Design the upper shell of a small servo. It holds the servo in its panel, the output's bearing and the end stops. Datum: servo floor, middle of the case; mm.

- Seam to the case below at z = 15.9, 22.9 x 11.6; lips 0.45 thick, 0.6 high; 1.4 holes at (10.3, 4.6) and (-10.3, -4.6).
- Panel face at z = 15.9, opening 23.5 x 12.2, two 2 mm screws 28 apart.
- Bearing 5 x 8 x 2 at x = 5.65, z = 24 to 26; up to 80 N sideways, and it takes pulls on the output.
- Output wheel there, z = 19.65 to 23.75, with a nib of 4.95 radius, 30 degrees wide; teeth reach 4.53. Stop it 95 degrees each way from +x, at 150 N mm.
- Gear pin, 1 across, x = 0, top at z = 25.7; its gear's pinion is 3.78 across and ends at z = 23.75, its wheel is 8.94 across, z = 17.25 to 19.35. Under the output wheel turns another, 9.36 across, z = 16.05 to 16.95.
- Tapping screws 1.2 from below: (10.3, -4.6) to z = 21.2, (-10.3, 4.6) to z = 19.1.

Horns turn above z = 27. A million a year, used in damp rooms.

Everything this cover holds comes from below, so it is moulded in PA6 with its parting at the seam, and one core forms bearing seat, pin socket and stops in line with each other.

The bearing seat is 7.92 mm. In ordinary room air nylon grows by about 0.7%, 0.056 mm on 8, and the 0.08 mm press stays tight. In a damp room, at about 80% humidity, it grows by about 1.2%, 0.096 mm, and the bearing sits about 0.016 mm loose. The seat must be 7.88 mm before the mould is made: its 0.12 mm press then keeps about 0.024 mm. A lip above touches only the outer ring and takes the pull. The turret ends at z = 26.7, under the horn.

The nib runs in a 10.1 mm bore, 0.1 mm clear, which leaves about 0.65 mm of wall. Two ribs reach in to 4.65 mm radius: clear of the teeth, but in the nib's way. At stall it presses with 150 / 4.8 = 31 N on about 0.28 x 4.1 mm, 27 MPa.

The tabs are 1.2 mm thick and 31.8 mm over all. The screws cut into 1 mm pilots in the corner posts, and pegs on the other two corners locate the seam.

CAD program (CadQuery, mm):

```python
"""Top cover."""

import math
import cadquery as cq

CASE_L, CASE_W = 23, 11.7  # at the lower seam, the widest place
LOW_SEAM, TOP_SEAM = 7.9, 15.9
DRAFT = 0.5
CORNER_R, EDGE_R = 0.3, 0.15
WALL = 0.9
LIP_H, LIP_PLAY = 0.6, 0.06  # half-wall lips on both rims of the middle case
LIP_SIDE, LIP_END = 17, 5.6  # their lengths
POST_X, POST_Y, POST_R = 10.3, 4.6, 1.2  # corner posts behind the screw heads
SCREWS_AT = [(POST_X, -POST_Y), (-POST_X, POST_Y)]  # one diagonal has screws
PEGS_AT = [(x, -y) for x, y in SCREWS_AT]  # pegs locate the other diagonal
PEG_D = 1.25
PEG_H = 1.5
CASE_SCREW_D, CASE_SCREW_L = 1.2, 18
CASE_PILOT, PILOT_RUNOUT = 1, 0.55
TAB_SPAN, TAB_W, TAB_T = 31.8, 11.2, 1.2
TAB_HOLE, TAB_PITCH = 2.03, 28  # sub-micro servo mount, for 2 mm screws
ROOF, ROOF_CREASE, ROOF_FALL, ROOF_BLEND = 22.4, -4.8, 1.0, 15
RECESS_END, RECESS_W, RECESS_DEPTH = -10.2, 9.4, 0.2
DIMPLE_X, DIMPLE_D, DIMPLE_DEPTH = -7.1, 1.8, 0.45
TURRET_D, TURRET_TOP, TURRET_HOLE = 11.4, 26.7, 5.25
BOSS_END, BOSS_W, BOSS_TOP, NUB_D, NUB_BLEND = -2.85, 5.5, 25.7, 2.8, 0.6
MOTOR_NOTCH_Z = 1.1
CABLE_NOTCH_Z = 3.2
PIN_X = 0
OUTPUT_X = 5.65
MESHES = (  # from the motor to the output
    dict(module=0.2, pressure_angle=20, face=0.6, teeth=(9, 47), tips=(2.36, 9.48), shift=0.55),
    dict(module=0.2, pressure_angle=20, face=0.9, teeth=(11, 45), tips=(2.72, 9.36), shift=0.2),
    dict(module=0.25, pressure_angle=25, face=2.1, teeth=(11, 35), tips=(3.3, 8.94), shift=0),
    dict(module=0.4, pressure_angle=25, face=4.1, teeth=(7, 21), tips=(3.78, 9.06), shift=0.3),
)
PINION = 0
FACES = [mesh["face"] for mesh in MESHES]
STACK_GAP = 0.03
PIN_FLOAT = 0.15
WHEEL_GAP = 0.3  # more than two wheels can float and tilt toward each other
END_FLOAT = 0.15
SEAT_PRESS = 0.08  # of bearing and motor nose, which stay tight when the nylon has swollen by 0.7%
FIRST_WHEEL_Z = 15.15
WHEEL_Z = [FIRST_WHEEL_Z + sum(FACES[:k]) + k * WHEEL_GAP for k in range(4)]
OUTPUT_TOP = WHEEL_Z[3] + FACES[3]
PINION_TOPS = (WHEEL_Z[2] - STACK_GAP, WHEEL_Z[3] - STACK_GAP, OUTPUT_TOP)  # of gears 1 to 3
PIN_D = 1
PIN_L = 14
PIN_Z = 11.7
TRAVEL, OVERTRAVEL = 90, 5  # each way from the middle; the stops lie beyond what a pulse can ask
BEARING_D = 8
BEARING_W = 2
BEARING_Z = 24
BEARING_RELIEF_D = 7.2
BEARING_RELIEF = 0.1
NIB_ARC = 30
STOP_R = 4.65
STOP_ARC = 12
TURRET_BORE = 10.1


def tan(degrees):
    return math.tan(math.radians(degrees))


def lean(z):
    """How far draft has drawn the case's walls in at height z."""
    return abs(z - LOW_SEAM) * tan(DRAFT)


def rounded(length, width):
    """A rectangle with the case's corner radius."""
    return cq.Sketch().rect(length, width).vertices().fillet(CORNER_R)


def case_outline(z):
    """The case's plan at height z."""
    return rounded(CASE_L - 2 * lean(z), CASE_W - 2 * lean(z))


def room_outline(z):
    """The room inside a shell at height z, between the four corner posts."""
    inset = WALL + lean(z)
    return (
        cq.Sketch()
        .rect(CASE_L - 2 * inset, CASE_W - 2 * inset)
        .rarray(2 * POST_X, 2 * POST_Y, 2, 2)
        .circle(POST_R, mode="s")
    )


def core_pin(diameter, length, at):
    """The room of a drafted core pin that is diameter across at its foot and narrows upward."""
    return cq.Solid.makeCone(diameter / 2, diameter / 2 - length * tan(DRAFT), length, cq.Vector(*at))


def sector(inner, outer, start, arc, at):
    """A piece of a ring about the point at."""

    def spot(radius, part):
        angle = math.radians(start + part * arc)
        return radius * math.cos(angle), radius * math.sin(angle)

    return (
        cq.Workplane("XY", origin=at)
        .moveTo(*spot(inner, 0))
        .lineTo(*spot(outer, 0))
        .threePointArc(spot(outer, 0.5), spot(outer, 1))
        .lineTo(*spot(inner, 1))
        .threePointArc(spot(inner, 0.5), spot(inner, 0))
        .close()
    )


def tip_radius(stage, member):
    return MESHES[stage]["tips"][member] / 2


def roof_height(x):
    """The top of the falling roof at x."""
    return ROOF - ROOF_FALL * (ROOF_CREASE - x) / (ROOF_CREASE + CASE_L / 2)


def above_roof(drop):
    """All that lies above the falling roof once it is lowered by drop."""
    return (
        cq.Workplane("XZ")
        .polyline([
            (-CASE_L, roof_height(-CASE_L) - drop),
            (ROOF_CREASE, ROOF - drop),
            (ROOF_CREASE, ROOF + 1),
            (-CASE_L, ROOF + 1),
        ])
        .close()
        .extrude(CASE_W, both=True)
    )


def notch_height(x):
    return CABLE_NOTCH_Z if x > 0 else MOTOR_NOTCH_Z


ceiling, pinion_room = ROOF - WALL, PINION_TOPS[2] + PIN_FLOAT - 2 * STACK_GAP
seam = cq.Workplane("XY", origin=(0, 0, TOP_SEAM))

room = seam.placeSketch(room_outline(TOP_SEAM)).extrude(ceiling - TOP_SEAM, taper=DRAFT)
room = room.cut(above_roof(WALL + RECESS_DEPTH))
room = room.cut(  # keeps the wall even under the dimple
    cq.Workplane("XY", origin=(DIMPLE_X, 0, ceiling))
    .circle(DIMPLE_D / 2 + WALL / 2)
    .extrude(-(ceiling - roof_height(DIMPLE_X) + WALL + RECESS_DEPTH + DIMPLE_DEPTH))
)
nib_way = BEARING_Z - TOP_SEAM
room = room.union(  # the nib's way, which runs in the walls
    core_pin(TURRET_BORE + 2 * nib_way * tan(DRAFT), nib_way, (OUTPUT_X, 0, TOP_SEAM))
)
room = room.union(  # for the pinion of gear 3
    core_pin(2 * (tip_radius(3, PINION) + WHEEL_GAP), pinion_room - ceiling, (PIN_X, 0, ceiling))
)
stop_at = TRAVEL + OVERTRAVEL + NIB_ARC / 2
for start in (stop_at, -stop_at - STOP_ARC):  # stop ribs, which narrow downward
    rib = (
        sector(STOP_R, CASE_W / 2 + WALL, start, STOP_ARC, (OUTPUT_X, 0, BEARING_Z))
        .extrude(BEARING_Z - WHEEL_Z[3], taper=DRAFT)
        .mirror("XY", (0, 0, BEARING_Z))
    )
    room = room.cut(rib)
seat = cq.Workplane("XY", origin=(OUTPUT_X, 0, BEARING_Z))
room = (
    room.union(seat.circle((BEARING_D - SEAT_PRESS) / 2).extrude(BEARING_W))
    .union(seat.circle(BEARING_RELIEF_D / 2).extrude(BEARING_W + BEARING_RELIEF))
    .union(seat.circle(TURRET_HOLE / 2).extrude(TURRET_TOP - BEARING_Z))
)
room = room.union(
    cq.Workplane("XY", origin=(PIN_X, 0, pinion_room))
    .circle(PIN_D / 2 + 0.01)
    .extrude(PIN_Z + PIN_L + END_FLOAT - pinion_room)
).union(cq.Solid.makeCone(PIN_D / 2 + 0.2, PIN_D / 2, 0.2, cq.Vector(PIN_X, 0, pinion_room)))
room = room.union(  # lead-in of the bearing seat
    cq.Solid.makeCone(BEARING_D / 2 + 0.1, BEARING_D / 2 - SEAT_PRESS, 0.35, cq.Vector(OUTPUT_X, 0, BEARING_Z))
)
# the rebates that take the lips, on the inner half of each wall
lip_inset = WALL + 2 * lean(TOP_SEAM) - 2 * LIP_PLAY
for length, width in (
    (LIP_SIDE + 6 * LIP_PLAY, CASE_W - lip_inset),
    (CASE_L - lip_inset, LIP_END + 6 * LIP_PLAY),
):
    room = room.union(seam.rect(length, width).extrude(LIP_H + END_FLOAT))

cover = seam.placeSketch(case_outline(TOP_SEAM)).extrude(ROOF - TOP_SEAM, taper=DRAFT)
cover = cover.cut(above_roof(0))
cover = cover.edges(cq.selectors.NearestToPointSelector((ROOF_CREASE, 0, ROOF))).fillet(ROOF_BLEND)
cover = (
    cover.edges()
    .filter(
        lambda e: e.BoundingBox().zmin > ceiling - ROOF_FALL
        and (abs(e.Center().y) > 1 or abs(e.Center().x) > POST_X)
    )
    .fillet(EDGE_R)
)
cover = cover.cut(  # shallow panel in the falling roof
    cq.Workplane("XZ")
    .polyline([
        (RECESS_END, roof_height(RECESS_END) - RECESS_DEPTH),
        (ROOF_CREASE, ROOF - RECESS_DEPTH / 2),
        (ROOF_CREASE, ROOF + 1),
        (RECESS_END, ROOF + 1),
    ])
    .close()
    .extrude(RECESS_W / 2, both=True)
)
dimple_r = (DIMPLE_D**2 / 4 + DIMPLE_DEPTH**2) / (2 * DIMPLE_DEPTH)
dimple_z = roof_height(DIMPLE_X) - RECESS_DEPTH / 2 - DIMPLE_DEPTH + dimple_r
cover = cover.cut(cq.Workplane("XZ", origin=(DIMPLE_X, 0, dimple_z)).sphere(dimple_r))

foot = ROOF - 2 * EDGE_R
boss = (
    cq.Workplane("XY", origin=((BOSS_END + OUTPUT_X) / 2, 0, foot))
    .placeSketch(rounded(OUTPUT_X - BOSS_END, BOSS_W))
    .extrude(BOSS_TOP - foot, taper=DRAFT)
)
cover = cover.union(boss).edges(">Z").fillet(EDGE_R)

# turret and nub, blended into each other
reach, turret_reach = NUB_D / 2 + NUB_BLEND, TURRET_D / 2 + NUB_BLEND
along = ((OUTPUT_X - PIN_X) ** 2 + reach**2 - turret_reach**2) / (2 * (OUTPUT_X - PIN_X))
blend_x, blend_y = PIN_X + along, math.sqrt(reach**2 - along**2)
nub_part, turret_part = NUB_D / 2 / reach, TURRET_D / 2 / turret_reach
nub_x, nub_y = PIN_X + along * nub_part, blend_y * nub_part
turret_x, turret_y = OUTPUT_X + (blend_x - OUTPUT_X) * turret_part, blend_y * turret_part
turret = (
    cq.Workplane("XY", origin=(0, 0, foot))
    .moveTo(nub_x, nub_y)
    .threePointArc((PIN_X - NUB_D / 2, 0), (nub_x, -nub_y))
    .tangentArcPoint((turret_x, -turret_y), relative=False)
    .tangentArcPoint((OUTPUT_X + TURRET_D / 2, 0), relative=False)
    .tangentArcPoint((turret_x, turret_y), relative=False)
    .tangentArcPoint((nub_x, nub_y), relative=False)
    .close()
    .extrude(TURRET_TOP - foot, taper=DRAFT)
)
cover = cover.union(turret).edges(">Z").fillet(EDGE_R)

tabs = (
    seam.placeSketch(rounded(TAB_SPAN, TAB_W))
    .extrude(TAB_T, taper=DRAFT)
    .edges(">Z")
    .fillet(EDGE_R)
    .faces(">Z")
    .workplane(origin=(0, 0, 0))
    .rarray(TAB_PITCH, 1, 2, 1)
    .hole(TAB_HOLE)
)
tabs = tabs.faces(">Z").edges(cq.selectors.RadiusNthSelector(-1)).fillet(EDGE_R)
cover = cover.union(tabs).cut(room)

for x, y in SCREWS_AT:
    pilot_l = notch_height(x) + CASE_SCREW_L + PILOT_RUNOUT - TOP_SEAM
    cover = cover.cut(core_pin(CASE_PILOT, pilot_l, (x, y, TOP_SEAM)))
    cover = cover.cut(
        cq.Solid.makeCone(CASE_SCREW_D / 2, CASE_PILOT / 2 - 0.02, 0.3, cq.Vector(x, y, TOP_SEAM))
    )
cover = cover.union(seam.pushPoints(PEGS_AT).circle(PEG_D / 2).extrude(-PEG_H))
cover = cover.edges("<Z").chamfer(0.2)

result = cover
```
